Between a prosthetic knee's aluminium top and the steel socket anchor goes a spacer that spreads the clamping force and keeps dirt out of the holes below. All positions are from the central screw's axis, x to the rear.

- Below: a flat aluminium face, 41 mm wide with a round front concentric with the screw. It has three open 8 mm holes, whose edges reach out to 16.2 mm.
- Above: the anchor's flat foot, 32.6 mm across.
- Through it: an M10 screw tightened to 25 kN, and two 5 mm dowels at y ±12.8.
- Every millimetre of thickness lengthens the user's thigh; 4 mm is the limit.
- Sweat and rain reach its edge, which stays visible.
- 1,500 a year.

The anchor's foot alone would cover the open holes by only 0.1 mm. At 38.5 mm across, the disc overlaps them by nearly 3 mm and still stays 1.25 mm inside the aluminium's edge on each side.

It is 2.5 mm thick, to add little to the thigh. The 18 mm bore clears the screw widely and leaves 1.25 mm of metal beside each dowel hole. Under the anchor's foot about 540 mm² remain, so 25 kN presses with 46 MPa, low for stainless steel.

A plain round part suits turning. Stainless 303, chosen because it cuts freely, is wrong here: the sulphur that frees its chips also lets salty sweat pit the visible rim. Before the disc is made, the material must change to stainless 316, which turns more slowly but keeps its polish far better. Both faces are turned, and the outer edges are broken by 0.3 mm. The dowel holes are reamed to 5.1 mm, so that the disc drops over standard pins.

The model, in OpenSCAD:

```openscad
// Seat disc.

$fn = 96;

EDGE_BREAK = 0.3;
DISC_D = 38.5;
DISC_BORE = 18;
DISC_T = 2.5;
DOWEL_Y = 12.8;
DOWEL_HOLE = 5.1;
eps = 0.01;

module plain_ring(outside, bore, length, lead) {
    rotate_extrude()
        polygon([
            [bore / 2, 0],
            [outside / 2 - lead, 0],
            [outside / 2, lead],
            [outside / 2, length - lead],
            [outside / 2 - lead, length],
            [bore / 2, length]
        ]);
}

difference() {
    plain_ring(DISC_D, DISC_BORE, DISC_T, EDGE_BREAK);
    for (y = [DOWEL_Y, -DOWEL_Y])
        translate([0, y, -eps])
            cylinder(d = DOWEL_HOLE, h = DISC_T + 2 * eps);
}
```
